This part seals the flat steel lid of a motor's terminal box, which holds 460 V connections in damp, dusty plant rooms at up to 40 °C. The lid measures 72 × 103 mm, with corners of 6.5 mm radius, and the box's rim below it is 3 mm wide and about 69 × 99 mm outside. Centred on both, four screws stand at 59 × 90 mm, each in a post of 5.5 mm radius that is topped by a round metal stop, 6.5 mm across and 1 mm high, on which the lid comes to rest. The lid is taken off whenever an electrician works on the connections, and 3,000 pumps a year need one each.

With the lid resting on 1 mm stops, the seal's squeeze depends only on its free thickness. Closed-cell foam of 1.5 mm is pressed down by a third, which takes up an uneven rim with little force from four small screws. A steel-rule die cuts outline, window and holes in one stroke.

The outline is the lid's. The window is 62 × 92 mm, so the strip is 5 mm wide or more and covers the 3 mm rim with foam to spare on both sides. Holes of 7 mm fit round the stops with 0.25 mm of play and so place the gasket, while no foam gets under the lid's seats.

The window's corners have a radius of 21 mm. With sharp corners it would run into the screw holes; now 3.4 mm of foam passes inside each hole, so water that creeps in along a screw is still kept out of the box.

The part in CadQuery (millimetres):

```python
"""Lid gasket."""

import cadquery as cq

BOX_SIZE = (69, 99)
BOX_WALL = 3
LID_SCREWS = (59, 90)
EAR_R = 6.5
LID_GASKET_T = 1.5
LID_GASKET_HOLE = 7
LID_SIZE, LID_WINDOW = [pitch + 2 * EAR_R for pitch in LID_SCREWS], (*[side - 2 * BOX_WALL - 1 for side in BOX_SIZE], 21)

*window_size, window_r = LID_WINDOW
window = (
    cq.Workplane("XY")
    .rect(*window_size)
    .extrude(LID_GASKET_T)
    .edges("|Z")
    .fillet(window_r)
)

gasket = (
    cq.Workplane("XY")
    .rect(*LID_SIZE)
    .extrude(LID_GASKET_T)
    .edges("|Z")
    .fillet(EAR_R)
    .faces(">Z")
    .workplane(origin=(0, 0, LID_GASKET_T))
    .rarray(*LID_SCREWS, 2, 2)
    .hole(LID_GASKET_HOLE)
    .cut(window)
)

result = gasket
```
